The gear case that raises a water monitor is open on its outer side. This part closes it, supports the shaft's end and holds the angle encoder. The datum is the case's rim; outward is positive.

- The rim is 78 across with a 65 bore, and has four M3 threads on a 71.5 circle.
- The shaft's end is 15.9 across and stops at 9. The wheel's hub ends at -4. A magnet in the shaft stands out to 9.5.
- The encoder is 38 across and 13 high, with two M3 screws on a 29 circle. It must sit 1 from the magnet.
- The gear presses the shaft's end sideways with up to 1.6 kN, while it turns slowly through 87 degrees.
- Hose water outside, grease inside.
- We build 100 a year.

Shaft, rim and encoder must share one axis, so I turn their seats on one piece of 6061 bar.

A 64.9 spigot enters the case's bore and centres the cover. It ends at -3.8, which leaves the wheel's hub 0.2 of end play. The flange is 78 across and 3 thick, with four 3.4 holes for M3 screws.

Aluminium is a poor bearing for a steel shaft, so a 20 mm bore takes a bronze bush with 2 mm walls, 13.5 long. The shaft fills 12.8 of that, so the 1.6 kN gives 1,600 / (16 × 12.8) = 7.8 MPa, light for slow bronze.

The encoder's pocket is 38.2 across with its floor at 10.5, exactly 1 beyond the magnet. Two M3 threads in the floor hold it. The outside tapers from 65 to 56 at 21. The 65 root just clears the M3 screw heads, by 0.5.

The pocket opens through the bush into the case, and neither joint has a groove for a seal. Flange sealant under the flange, and a thin ring of it under the encoder, inside its two screws, keep the water out and the grease in.

The part in CadQuery (millimetres):

```python
"""Case cover."""

import cadquery as cq

TIP_D = 16
BUSH_WALL = 2
CASE_D = 78
CASE_BORE = 65
COVER_PCD = 71.5
PITCH = 0.5
EDGE = 0.5

COVER_BUSH_Z = -3.8
ENCODER_Z = 10.5
COVER_L = 21

spigot_r = (CASE_BORE - 0.1) / 2
flange_r = CASE_D / 2
bush_r = TIP_D / 2 + BUSH_WALL
encoder_r = 38.2 / 2

# Half the section of the turned piece, on the XZ plane.
outside = [
    (spigot_r - EDGE, COVER_BUSH_Z),
    (spigot_r, COVER_BUSH_Z + EDGE),
    (spigot_r, 0),
    (flange_r - EDGE, 0),
    (flange_r, EDGE),
    (flange_r, 3 - EDGE),
    (flange_r - EDGE, 3),
    (65 / 2, 3),
    (56 / 2, COVER_L),
]
bore = [
    (bush_r + EDGE, COVER_BUSH_Z),
    (bush_r, COVER_BUSH_Z + EDGE),
    (bush_r, ENCODER_Z - EDGE),
    (bush_r + EDGE, ENCODER_Z),
    (encoder_r, ENCODER_Z),
    (encoder_r, COVER_L - EDGE),
    (encoder_r + EDGE, COVER_L),
]

cover = (
    cq.Workplane("XZ")
    .polyline(outside + bore[::-1])
    .close()
    .revolve(360, (0, 0, 0), (0, 1, 0))
)

# Screw holes through the flange
cover = (
    cover.copyWorkplane(cq.Workplane("XY", origin=(0, 0, 3)))
    .polarArray(COVER_PCD / 2, 45, 360, 4)
    .hole(3.4, 3)
)

# M3 threads for the encoder. A blind thread's core hole runs on for three pitches.
encoder_holes = [(0, 29 / 2), (0, -29 / 2)]
for d, depth in ((3, 8), (3 - PITCH, 8 + 3 * PITCH)):
    cover = (
        cover.copyWorkplane(cq.Workplane("XY", origin=(0, 0, ENCODER_Z)))
        .pushPoints(encoder_holes)
        .hole(d, depth)
    )

result = cover
```
